- Datum: the skid's middle; positions run along its axis.
- It is the ground runner of a 9.8 kg drone, joining a front and a rear leg.
- Leg fittings: glued sleeves with 16.3 mm bores, 28 mm long, centred at ±62 mm. Each also takes a 3 mm rivet from the inner side, 24 degrees below the horizontal.
- Foam pads: 104 mm long, centred at ±166 mm, stretched on from the ends.
- End caps: 13.7 mm plugs, 10 mm long, glued in.
- Worst landing: about 360 N up at the middle of one pad, and on rough ground at its outer end, with 0.3 of it as drag along the skid.
- Wet grass, stones, sun.
- 400 a year.

A pad loaded at its middle bends the skid at the leg fitting by 360 N x 104 mm = 37 N m. A 16 x 1 mm tube has 166 mm³, so that is 225 MPa. On a stone under the pad's outer end the lever grows to 156 mm and the stress to about 340 MPa. 6061-T6 would yield at some 275 MPa; 7075-T6 holds to about 480 MPa.

The tube is sawn to 436 mm, so that it ends flush with the pads, and painted. The 14 mm bore leaves 0.15 mm a side for glue round the end plugs, as the sleeves do outside.

The only other work is two 3.1 mm rivet holes at ±62 mm, through the inner wall alone. There they stay away from the top and bottom of the tube, where the bending stress peaks.

The model, in CadQuery:

```python
"""Skid."""

import cadquery as cq

BOW_Y = 62
SKID_D, SKID_WALL, SKID_L = 16, 1, 436
RIVET_HOLE = 3.1

skid = (
    cq.Workplane("XZ")
    .circle(SKID_D / 2)
    .circle(SKID_D / 2 - SKID_WALL)
    .extrude(SKID_L / 2, both=True)
)
rivet_holes = (
    cq.Workplane("YZ")
    .pushPoints([(-BOW_Y, 0), (BOW_Y, 0)])
    .circle(RIVET_HOLE / 2)
    .extrude(SKID_D)
)

result = skid.cut(rivet_holes)
```
